This shaft holds the rotating bell of a drone motor in its bearings and centres the propeller on top. The bell itself transmits the torque.

Heights are from the underside of the lower bearing.

- Bearings with 15 mm bores at 0 to 9 mm and 31 to 40 mm. An M6 screw and washer at the bottom clamp their inner rings, through a spacer tube of 15.1 mm bore that fills the 22 mm between them.
- The bell's hub stands on the upper bearing and reaches 61 mm. Its bore is 14.98 mm, with a recess of 18.4 mm across above 58 mm.
- The propeller's clamp sits on the hub and has a 12 mm bore.
- Upward thrust: 314 N, from the bell to the lower bearing. Up to 2500 rpm.
- Spray and washing water reach it.

80,000 a year.

Everything here is concentric, so the shaft is turned from stainless 303 bar, which cuts freely and rusts far less than plain steel. The journal is then ground to 15.01 mm: a light press in the bearings and 0.03 mm of interference in the bell.

An 18 mm head, 2.5 mm thick, rests in the bell's recess. The bell lifts against it, and the M6 screw at the other end passes the thrust to the lower bearing. The shaft ends 0.3 mm inside that bearing's face, so the washer clamps the ring and not the shaft. The head stays 0.5 mm below the hub's face, so the propeller seats on the hub.

The grinding wheel can't reach into a sharp corner under the head, and the metal it leaves there would keep the head off the recess's floor. So the journal ends in an undercut, 2 mm wide and 0.3 mm deep.

Above the head a spigot of 11.98 mm enters the propeller's bore by 4.5 mm.

A 9 mm bore, 40 mm deep from the head's top face, takes out about 20 g. It leaves 3 mm of wall in the journal, 2.7 mm at the undercut, and ends above the M6 hole. But it opens upward through the propeller's clamp, so spray and washing water would stand in it, and 303 pits under standing salts. A plastic plug, pressed flush into its 9 mm mouth, closes it. Water can still lie on the plug and the spigot's end, but pits there weaken nothing.

The model, in CadQuery:

```python
"""Motor shaft, upright on z. The underside of the lower bearing is at z = 36."""

import math
import cadquery as cq

PITCH = {3: 0.5, 4: 0.7, 5: 0.8, 6: 1, 8: 1.25}  # ISO 261 coarse
SHAFT_D = 15
BEARINGS_Z = (36, 67)
JOURNAL = SHAFT_D + 0.01
HUB_TOP = 97


def slope(degrees):
    return math.tan(math.radians(degrees))


def turned(profile):
    """A profile of (radius, z) revolved about z."""
    return cq.Workplane("XZ").polyline(profile).close().revolve(360, (0, 0, 0), (0, 1, 0))


def tapped(at, size, depth):
    drilled = cq.Workplane("XY", origin=at).circle((size - PITCH[size]) / 2).extrude(depth + 3 * PITCH[size])
    thread = cq.Workplane("XY", origin=at).circle(size / 2).extrude(depth)
    return drilled.union(thread)


SHAFT_HEAD_D, SHAFT_HEAD, SHAFT_HOLLOW = 18, 2.5, (9, 40)  # a plastic plug shuts the hollow's mouth
UNDERCUT_L, UNDERCUT = 2, 0.3  # under the head, where the grinding wheel runs out
SPIGOT_D, SPIGOT_L, SPIGOT_PLAY = 12, 5, 0.02  # the shaft's end centres the propeller
SHAFT_FOOT, SHAFT_TOP, SHAFT_THREAD = BEARINGS_Z[0] + 0.3, HUB_TOP - 0.5, 13


def make_motor_shaft():
    spigot, end = (SPIGOT_D - SPIGOT_PLAY) / 2, SHAFT_TOP + SPIGOT_L
    shaft = turned([
        (0, SHAFT_FOOT),
        (JOURNAL / 2 - 0.6, SHAFT_FOOT),
        (JOURNAL / 2, SHAFT_FOOT + 0.6),
        (JOURNAL / 2, SHAFT_TOP - SHAFT_HEAD - UNDERCUT_L),
        (JOURNAL / 2 - UNDERCUT, SHAFT_TOP - SHAFT_HEAD - UNDERCUT_L),
        (JOURNAL / 2 - UNDERCUT, SHAFT_TOP - SHAFT_HEAD),
        (SHAFT_HEAD_D / 2, SHAFT_TOP - SHAFT_HEAD),
        (SHAFT_HEAD_D / 2, SHAFT_TOP),
        (spigot, SHAFT_TOP),
        (spigot, end - 0.5),
        (spigot - 0.5, end),
        (0, end),
    ])
    r, floor = SHAFT_HOLLOW[0] / 2, SHAFT_TOP - SHAFT_HOLLOW[1]
    hollow = turned([(0, floor), (r, floor + r * slope(20)), (r, end), (0, end)])
    return shaft.cut(hollow).cut(tapped((0, 0, SHAFT_FOOT), 6, SHAFT_THREAD))


result = make_motor_shaft()
```
